The pad lies between a worn frame and the wearer's back, and goes on over both shoulders to the chest. On its flat pattern, measured from the upper of two fixed M5 screws on the centre line, the other fixed screw is 40 mm lower. A second pair belongs to a plate that moves for back length, so those screws may stand anywhere from 150 to 270 mm below the datum. All are tightened through the pad, and their heads are 9.5 mm across. A 25 mm webbing is sewn along each shoulder: its centre runs from 25 mm off the middle at 70 mm up, through 52 at 192 and 93 at 330, to 83 at 470. The webbing takes all pull. The pad meets sweat, and 30 are made a year.

Since the webbing carries the load, the pad only has to cushion. It is 5 mm closed-cell foam faced with nylon, which doesn't soak up sweat and bends over the shoulders without shaping.

Back and straps are cut in one piece, so no seam is needed to join them. The back is 112 mm wide. Above it the pattern splits into two straps that follow the webbing's line, 50 mm wide at the chest end and about 45 mm where they slant up to the shoulder. That leaves 12.5 mm of foam on each side of the webbing at the chest and about 10 mm at the narrowest place, enough for a folded edge tape as well.

The fixed screws have 11 mm holes, which pass their heads and a key. The moving pair has one slot, 11 mm wide and 131 mm long, so the back length can be changed without touching the pad. The pad ends 284 mm below the datum, past the lowest screw position.

A cut pattern needs no tool, and a new size is only a new outline.

CAD program (build123d, mm):

```python
"""Back pad. On the flat, x runs across the back and y up it; y = 0 lies 70 mm above the upper fixed screw."""

import math
from functools import cache
from build123d import *

LENGTH_HOLES = list(range(-340, -219, 20))  # back length: the frame's holes for the moving pair of screws, in steps of 20
WAIST_BOLTS = (-400, -380)
BELT_BOLTS = (-320, -280)
BACK_BOLTS = (-110, -70)
SCREW_ROOM = 11
PAD_T = 5
PAD_HALF = [(56, -354, 25), (56, 20, 200), (76, 125, 300), (118, 255, 150), (108, 445, 22), (58, 445, 22), (68, 255, 100), (26, 112, 18)]
PAD_LEGS = [(-25, 30, 147), (95, 140, 97)]  # straight, angle, inner radius


def polar(r, angle):
    return (r * math.cos(math.radians(angle)), r * math.sin(math.radians(angle)))


def outline(corners, close=True):
    """A wire through (x, y) or (x, y, radius) corners."""
    spots, edges, ends = [Vector(*c[:2]) for c in corners], [], []
    for k, corner in enumerate(corners):
        here, radius = spots[k], corner[2] if len(corner) > 2 else 0
        if not radius:
            ends.append((here, None, here))
            continue
        back, on = (spots[k - 1] - here).normalized(), (spots[(k + 1) % len(spots)] - here).normalized()
        half = math.radians(back.get_angle(on)) / 2
        middle = here + (back + on).normalized() * (radius / math.sin(half) - radius)
        ends.append((here + back * (radius / math.tan(half)), middle, here + on * (radius / math.tan(half))))
    for k, (start, middle, end) in enumerate(ends):
        if middle is not None:
            edges.append(Edge.make_three_point_arc(start, middle, end))
        following = ends[(k + 1) % len(ends)][0]
        if (close or k < len(ends) - 1) and (following - end).length > 1e-6:
            edges.append(Edge.make_line(end, following))
    return Wire(edges)


def shape(corners):
    """The face inside such a wire, looking up."""
    face = Face(outline(corners))
    return face if face.normal_at().Z > 0 else -face


def both_sides(half):
    return [*half, *[(-c[0], *c[1:]) for c in reversed(half)]]


def span(x0, x1, y0, y1, r=0):
    return shape([(x0, y0, r), (x1, y0, r), (x1, y1, r), (x0, y1, r)])


def k_factor(bend, t):
    return 0.38 if bend[4] <= t else 0.43 if bend[4] <= 3 * t else 0.5


def allowance(bend, t):
    return math.radians(abs(bend[3])) * (bend[4] + k_factor(bend, t) * t)


def bend_frame(bend):
    return Pos(bend[0], bend[1]) * Rot(0, 0, bend[2])


def bend_share(bend, t, point):
    return (Vector(point[0] - bend[0], point[1] - bend[1]).dot(Vector(*polar(1, bend[2])))) / allowance(bend, t)


def bends_along(legs, t, way):
    """Bends one after the other, from (straight, angle, radius) legs."""
    bends, run = [], 0
    for straight, angle, radius in legs:
        bends.append((*polar(run + straight, way), way, angle, radius))
        run += straight + allowance(bends[-1], t)
    return bends


def lay(point, t, bends):
    """Where the bends take the flat at that point."""
    place = Location()
    for bend in bends:
        share, pivot = min(bend_share(bend, t, point), 1), bend[4] + t if bend[3] > 0 else -bend[4]
        if share > 0:
            place *= bend_frame(bend) * Pos(0, 0, pivot) * Rot(0, -bend[3] * share, 0) * Pos(-allowance(bend, t) * share, 0, -pivot) * bend_frame(bend).inverse()
    return place


def folded(flat, t, bends):
    """The sheet after bending. The flat's underside lies on z = 0, and a positive angle folds up."""
    flat = flat.face()
    zones = [bend_frame(b) * span(0, allowance(b, t), -2000, 2000) for b in bends]
    solids = [lay(tuple(cell.center()), t, bends) * Solid.extrude(cell, (0, 0, t)) for cell in Sketch([flat]).cut(*zones).faces()]
    for bend, zone in zip(bends, zones):
        frame, length = bend_frame(bend), allowance(bend, t)
        for cell in (Sketch([flat]) & zone).faces():
            sections, widths, count = [], [], max(round(length / 4), 3)
            for x in (length * k / count for k in range(count + 1)):
                cuts = (Sketch([flat]) & (frame * Edge.make_line((x, -2000), (x, 2000)))).edges()
                cut = frame.inverse() * min(cuts, key=lambda e: cell.distance_to(e.center()))
                y0, y1 = sorted(v.Y for v in cut.vertices())
                widths.append((round(y0, 4), round(y1, 4)))
                here = tuple((frame * Pos(x, (y0 + y1) / 2)).position)
                sections.append(lay(here, t, bends) * frame * Wire.make_polygon([(x, y0, 0), (x, y1, 0), (x, y1, t), (x, y0, t)]))
            if len(set(widths)) > 1:
                solids.append(Solid.make_loft(sections))
            else:
                hinge = Axis((0, 0, bend[4] + t if bend[3] > 0 else -bend[4]), (0, -math.copysign(1, bend[3]), 0))
                before = lay(tuple((frame * Pos(0, sum(widths[0]) / 2)).position), t, bends) * frame
                solids.append(Solid.revolve(Face(sections[0]), abs(bend[3]), Axis((before * hinge.location).position, Plane(before * hinge.location).z_dir)))
    return solids[0].fuse(*solids[1:], tol=1e-4).solid()


def bent(sheet):
    with BuildPart() as piece:
        add(folded(*sheet))
    return piece.part


WAIST_HOLES, BELT_HOLES, BACK_HOLES = [[(0, z) for z in bolts] for bolts in (WAIST_BOLTS, BELT_BOLTS, BACK_BOLTS)]
PAD_BENDS = bends_along(PAD_LEGS, PAD_T, 90)
LENGTH_RANGE = (LENGTH_HOLES[0] - BELT_BOLTS[0], LENGTH_HOLES[-1] - BELT_BOLTS[1])  # how far the moving pair goes down and up from BELT_BOLTS


def screw_room(holes, travel, slotted):
    """The openings in the foam through which the vest's screws are reached; a screw that moves against the panel has a slot."""
    with BuildSketch() as room:
        with Locations(*holes):
            Circle(SCREW_ROOM / 2)
        add(span(-SCREW_ROOM / 2, SCREW_ROOM / 2, slotted[0] + travel[0] - SCREW_ROOM / 2, slotted[1] + travel[1] + SCREW_ROOM / 2, SCREW_ROOM / 2))
    return room.sketch


def back_pad_sheet():
    with BuildSketch() as flat:
        add(shape(both_sides(PAD_HALF)))
        add(screw_room(BACK_HOLES, LENGTH_RANGE, BELT_BOLTS), mode=Mode.SUBTRACT)
    return flat.sketch, PAD_T, PAD_BENDS


@cache
def make_back_pad():
    return bent(back_pad_sheet())


result = make_back_pad()
```
